Coolant must not creep under a robot's foot and up into its electronics. A screwed cover closes the foot from below, and this piece seals the joint.

Sizes are from the foot's axis and its underside:
- The foot has a Ø109 recess, 4.5 mm deep, round a Ø90 bore.
- At 120° a pocket for an earth screw breaks into the recess floor, out to a radius of 51.25 mm.
- The cover is Ø108.6 and 1.5 mm thick, held by six M3 screws on Ø100, every 60° from 30°.
- Screw heads are 1.65 mm high and must stay inside the recess.
- IP54, splashes of coolant and oil; opened only for service.
- 5,000 a year.

Cover and heads take 3.15 of the recess's 4.5 mm, so at most 1.35 mm is left for the squeezed seal. A flat ring of 1 mm closed-cell nitrile sponge, which bears oil, is pressed to 0.8 mm and leaves 0.55 mm under the heads.

Solid NBR does not give that much. It keeps its volume: the ring's 2,700 mm³ would need 3,380 mm² at 0.8 mm, and the recess floor has about 2,900. The thin cover would press hard at the screws and hardly at all halfway between them, where coolant could creep in. The sponge's cells shrink under light pressure. The screws are turned 0.4 of a turn past contact, which is 0.2 mm at their pitch of 0.5 mm, and thread locker holds them there.

The ring is as wide as the cover, Ø108.6, because of the earth pocket: outside it there remain 3 mm of unbroken land to seal on. Inside, it stops at Ø91, clear of the bore's edge.

Six Ø3.4 holes pass the screws, with at least 2.6 mm of rubber on each side. A flat outline with plain holes needs no mould; a steel-rule die cuts it from sheet in one stroke.

The model, in CadQuery:

```python
"""Foot gasket of closed-cell nitrile sponge, drawn unpressed. z = 0 is its face on the cover, 3.7 mm above the foot's underside once pressed."""

import math
import cadquery as cq

CLEARANCE = {3: 3.4, 4: 4.5, 6: 6.6}
FOOT_BORE_R = 45
FOOT_COVER_R = 54.3
FOOT_GASKET_T = 1
FOOT_SCREW_CIRCLE = 50
FOOT_SCREW_ANGLES = range(30, 360, 60)


def polar(r, angle):
    return r * math.cos(math.radians(angle)), r * math.sin(math.radians(angle))


FOOT_SCREWS = [polar(FOOT_SCREW_CIRCLE, a) for a in FOOT_SCREW_ANGLES]

result = (
    cq.Workplane("XY")
    .circle(FOOT_COVER_R)
    .circle(FOOT_BORE_R + 0.5)
    .pushPoints(FOOT_SCREWS)
    .circle(CLEARANCE[3] / 2)
    .extrude(FOOT_GASKET_T)
)
```
